We need the pad that a desk's foot stands on and that the user turns by hand to level it. Take the floor as datum. The pad is carried by a bought M8 x 20 hexagon-head screw, shank upward: head 13 mm across flats and 5.3 mm high, with its bearing face 7.5 mm above the floor. The screw must turn and lift with the pad. Wound fully in, the pad stops against the underside of the foot, 10 mm up, around a 10.5 mm hole. The foot is 60 mm wide, and the pad should stay hidden beneath it. On a bad floor two opposite pads may carry the whole desk, with up to 620 N on one of them. Expect dry offices, hard floors and fingers that reach in from the side. Quantity: 80,000 a year.

The pad has to grip a screw head, spread 620 N and be easy to turn. I mould it in polypropylene directly over the head, so the hexagon keys it and nothing needs assembling. The head lies in a 20 mm hub with 2.2 mm of plastic beneath it and 2.5 mm above. Pressure under the hub alone is 620/314 = 2.0 MPa.

The disc is 43 mm across, and fourteen ribs bring it to about 46 mm, inside the foot's 60. The ribs give the fingers a hold in the low gap. Between hub and rim the underside is cored 6 mm deep, which leaves walls of about 3 mm instead of a thick lump that would sink as it cools. A 13 mm boss, 1 mm high, meets the foot outside its 10.5 mm hole and keeps the ribs clear of the paint. The walls have 1° of draft.

The model, in FreeCAD:

```python
"""Leveller pad."""

import math

import FreeCAD as App
import Part
from FreeCAD import Vector

M8 = 8
FOOT_Z = 10
PAD_D = 43
PAD_H = 9
PAD_RIBS = 14
PAD_WALL, PAD_HUB, PAD_BOSS, STUD_Z = 3, 20, 13, 7.5
DRAFT = math.tan(math.radians(1))


def make_stud():
    r = 13 / math.cos(math.pi / 6) / 2
    corners = [
        Vector(r * math.cos(i * math.pi / 3), r * math.sin(i * math.pi / 3), 0)
        for i in range(6)
    ]
    hexagon = Part.Face(Part.makePolygon(corners + corners[:1]))
    head = hexagon.extrude(Vector(0, 0, -5.3))
    return head.fuse(Part.makeCylinder(M8 / 2, 20))


pad = Part.makeCone(PAD_D / 2 - PAD_H * DRAFT, PAD_D / 2, PAD_H)

# the wedge rises along Y, so it is stood up along Z
w_top = PAD_WALL / 2
w_low = w_top - PAD_H * DRAFT
rib = Part.makeWedge(
    -w_low, 0, -w_low, -w_top, -w_top,
    w_low, PAD_H, w_low, w_top, w_top,
)
rib = rib.rotated(Vector(0, 0, 0), Vector(1, 0, 0), 90)
rib = rib.translated(Vector(PAD_D / 2, 0, 0))
ribs = [
    rib.rotated(Vector(0, 0, 0), Vector(0, 0, 1), i * 360 / PAD_RIBS)
    for i in range(PAD_RIBS)
]
pad = pad.multiFuse(ribs).removeSplitter()

# cored from below
core_h = PAD_H - PAD_WALL
core_r = PAD_D / 2 - PAD_WALL
hub = Part.makeCone(PAD_HUB / 2, PAD_HUB / 2 + core_h * DRAFT, core_h)
core = Part.makeCone(core_r, core_r - core_h * DRAFT, core_h).cut(hub)
top_edges = [
    e for e in core.Edges if all(v.Z > core_h - 0.01 for v in e.Vertexes)
]
core = core.makeFillet(1, top_edges)
pad = pad.cut(core)

# seats under the foot
boss = Part.makeCylinder(PAD_BOSS / 2, FOOT_Z - PAD_H, Vector(0, 0, PAD_H))
pad = pad.fuse(boss)

stud = make_stud().translated(Vector(0, 0, STUD_Z))
result = pad.cut(stud).removeSplitter()
Part.show(result)
```
